Our bait boat needs a fender round its deck. It will scrape along jetties and stones at up to 1 m/s, weighing 12.5 kg laden, in sun, rain and fresh water.

It sits on the deck's skirt, a band from 154 to 172 mm above the keels that leans inward by 0.6 mm over that height. Measure X forward from the boat's aftmost point. At its lower edge the skirt has a flat stern at X = 9.5, corners of 5 mm radius, and straight sides 185.5 mm from the centreline up to X = 377.5. From there five tangent arcs a side close the bow: radii 198.5, 498.5, 238.5, 188.5 and 72.4 mm, turning 18, 12, 18, 22 and 20 degrees. The stern needs no cover, because the propeller outlets stand further aft.

Stay within 3 mm of the skirt. We build 3,000 boats a year.

The fender has to stop scrapes. It cannot stop a full-speed knock: 12.5 kg at 1 m/s carries 6.3 J, which the shell must take.

EPDM stands sun and water. I press it in one piece to the skirt's outline, so it needs no joint at the bow and does not try to straighten off the glue.

It is a plain strip, 1.5 mm thick and 18 mm tall, which covers the whole band and uses half of the 3 mm allowed. Both faces lean by the skirt's 0.6 mm, so the inner one lies flat for bonding.

The strip is open at the stern and ends at X = 15. The skirt's corners end at X = 14.5 at the bottom and 15.1 at the top, so the rubber lies on almost straight sides there and need not turn a 5 mm corner, where it would be likely to peel.

CAD program (CadQuery, mm):

```python
"""Bumper."""

import math
import cadquery as cq

LENGTH = 635
HALF_BEAM = 187
RIM_AFT = 8
RIM_ARCS = [(200, 18), (500, 30), (240, 48), (190, 70)]  # radius, and heading at its end; one more arc closes the bow
BUMPER_T = 1.5
SKIRT_Z = (154, 172)
SKIRT_LEAN = 0.6


def sin(a):
    return math.sin(math.radians(a))


def cos(a):
    return math.cos(math.radians(a))


def rim_arcs():
    """Centre, radius and the two headings of each arc of the rim's port side."""
    x, y, start, arcs = 0, HALF_BEAM, 0, []
    for radius, end in [*RIM_ARCS, (None, 90)]:
        radius = radius or y / cos(start)
        cx, cy = x - radius * sin(start), y - radius * cos(start)
        arcs.append((cx, cy, radius, start, end))
        x, y, start = cx + radius * sin(end), cy + radius * cos(end), end
    return [(cx + LENGTH - x, *rest) for cx, *rest in arcs]


def rim_point(heading, inset):
    cx, cy, radius, *_ = next(arc for arc in rim_arcs() if heading <= arc[4])
    return cx + (radius - inset) * sin(heading), cy + (radius - inset) * cos(heading)


def rim(z, inset, stern=None, corner=3):
    """The rim's outline at height z, drawn in by inset."""
    stern, half = RIM_AFT + inset if stern is None else stern, HALF_BEAM - inset
    bulge = corner * (1 - cos(45))
    headings = [(a, b) for *_, a, b in rim_arcs()[:-1]]

    def on(heading, side):
        x, y = rim_point(heading, inset)
        return x, side * y

    outline = (
        cq.Workplane("XY", origin=(0, 0, z))
        .moveTo(stern, corner - half)
        .lineTo(stern, half - corner)
        .threePointArc((stern + bulge, half - bulge), (stern + corner, half))
        .lineTo(*on(0, 1))
    )
    for a, b in headings:
        outline = outline.threePointArc(on((a + b) / 2, 1), on(b, 1))
    last = RIM_ARCS[-1][1]
    outline = outline.threePointArc(on(90, 1), on(last, -1))
    for a, b in reversed(headings):
        outline = outline.threePointArc(on((a + b) / 2, -1), on(a, -1))
    return (
        outline.lineTo(stern + corner, -half)
        .threePointArc((stern + bulge, bulge - half), (stern, corner - half))
        .close()
        .val()
    )


low, high = SKIRT_Z
outer = cq.Solid.makeLoft([rim(low, 0), rim(high, SKIRT_LEAN)], True)
inner = cq.Solid.makeLoft([rim(low, BUMPER_T, stern=0), rim(high, BUMPER_T + SKIRT_LEAN, stern=0)], True)
stern_end = cq.Workplane("XY").box(RIM_AFT + 7, 3 * HALF_BEAM, 2 * high, centered=(False, True, False))

result = cq.Workplane(obj=outer).cut(cq.Workplane(obj=inner)).cut(stern_end)
```
